This part joins two folding propeller blades to a drone's motor. Four per craft, 200,000 a year.

Datum: motor axis, z = 0 the flat top of the motor. A 3 mm shaft stands up 6 mm. Two threads M2 at (0, ±4.7) take socket screws 4 long with 3.8 mm heads, which the user undoes to change the propeller.

The blades turn about (±7.3, 0). Their roots are 3 mm thick with a radius of 3.7, plus a moulding stub up to 0.6 mm proud, and swing 95 degrees each way. They turn on bosses, 3.5 mm across, of a bar above. Under each root a curved spring washer, 6.5 mm across, lies on this part round the boss and presses the root against the bar; it needs 0.4 mm of height. The bosses reach 3.4 mm below the bar and are screwed to this part from underneath with countersunk 1.7 mm screws, whose heads must not hold it off the motor.

At 9,000 rpm each blade pulls outward with about 90 N, half of it on this part. Thrust is 3.4 N, torque 0.048 N m.

Half of 90 N at each pivot sets the material: nylon with 30 % glass, injection moulded.

The base is a plate 1.6 mm thick, 6.6 mm wide at the pivots and widening to 14.4 mm in the middle, where the M2 screws pass. At a pivot the countersunk hole leaves about 7 mm² of section, so 45 N gives 6.5 MPa. The torque puts only 0.048 / (2 × 0.0047) = 5 N on each M2 screw.

A block 3.4 mm high stands in the middle, as tall as the bar's bosses, so the bar rests on it as well. It is 5.3 mm wide, which leaves the heads of the M2 screws free beside it. Its ends are hollowed to 4.4 mm round each pivot, 0.7 mm clear of the root, and the stub passes.

The shaft hole is 3.12 mm and centres the hub, with a small bevel at its mouth. The countersinks are in the underside, so the heads end flush and the hub lies flat on the motor.

CAD program (FreeCAD, mm):

```python
"""Hub."""

import math
import FreeCAD as App
import Part
from FreeCAD import Vector

DRAFT = math.tan(math.radians(0.6))
SLIP = 0.12  # a moulded hole is this much wider than the pin or the glued part in it
SHAFT_D = 3
PIVOT_X = 7.3
HUB_SCREW_Y = 4.7
HUB_T = 1.6
HUB_GAP = 3.4
BAR_W = 6.6
ROOT_R = 3.7
GATE_ROOM = 0.7  # the hub's block is hollowed round each root, and clears the stub of the blade's gate


def belt(circles, z):
    """The outline that runs anticlockwise round circles (a, b, r)."""
    normals = []
    for (a0, b0, r0), (a1, b1, r1) in zip(circles, circles[1:] + circles[:1]):
        normals.append(math.atan2(b1 - b0, a1 - a0) - math.acos((r0 - r1) / math.hypot(a1 - a0, b1 - b0)))
    rim = lambda c, t: Vector(c[0] + c[2] * math.cos(t), c[1] + c[2] * math.sin(t), z)
    edges = []
    for k, circle in enumerate(circles):
        start, end = normals[k - 1], normals[k]
        turn = (end - start) % math.tau
        edges.append(Part.Arc(rim(circle, start), rim(circle, start + turn / 2), rim(circle, end)).toShape())
        edges.append(Part.LineSegment(rim(circle, end), rim(circles[(k + 1) % len(circles)], end)).toShape())
    return Part.Wire(edges)


def belt_stack(circles, *levels):
    """A solid through the same outline at levels (height, grow)."""
    return Part.makeLoft([belt([(a, b, r + grow) for a, b, r in circles], height) for height, grow in levels], True, True)


def pad(width, height, radius):
    """The corner circles of a rounded rectangle about the origin."""
    a, b = width / 2 - radius, height / 2 - radius
    return [(-a, -b, radius), (a, -b, radius), (a, b, radius), (-a, b, radius)]


def countersink(x, y):
    """The hole for a countersunk screw 1.7 whose head lies in the bottom face."""
    head = Part.makeCone(3.6 / 2, 1.9 / 2, 0.85, Vector(x, y, -0.1))
    return head.fuse(Part.makeCylinder(1.9 / 2, 2, Vector(x, y, 0)))


def hub_screws():
    return [(0, s * HUB_SCREW_Y) for s in (1, -1)]


hub = belt_stack([(PIVOT_X, 0, BAR_W / 2), (0, HUB_SCREW_Y, 2.5), (-PIVOT_X, 0, BAR_W / 2), (0, -HUB_SCREW_Y, 2.5)], (0, 0), (HUB_T, -0.05))

block = belt_stack(pad(2 * (PIVOT_X - ROOT_R) - 0.5, 5.3, 1), (HUB_T, 0), (HUB_T + HUB_GAP, -DRAFT * HUB_GAP))
root_r = ROOT_R + GATE_ROOM
root = Part.makeCone(root_r, root_r + DRAFT * HUB_GAP, HUB_GAP, Vector(PIVOT_X, 0, HUB_T))
block = block.cut(root).cut(root.rotated(Vector(0, 0, 0), Vector(0, 0, 1), 180))
hub = hub.fuse(block).removeSplitter()

hub = hub.cut(Part.makeCylinder((SHAFT_D + SLIP) / 2, 6))
hub = hub.cut(Part.makeCone((SHAFT_D + 0.7) / 2, (SHAFT_D + SLIP) / 2, 0.3))
for x, y in hub_screws():
    hub = hub.cut(Part.makeCylinder(2.2 / 2, HUB_T, Vector(x, y, 0)))
for s in (1, -1):
    hub = hub.cut(countersink(s * PIVOT_X, 0))

result = hub.removeSplitter()
Part.show(result)
```
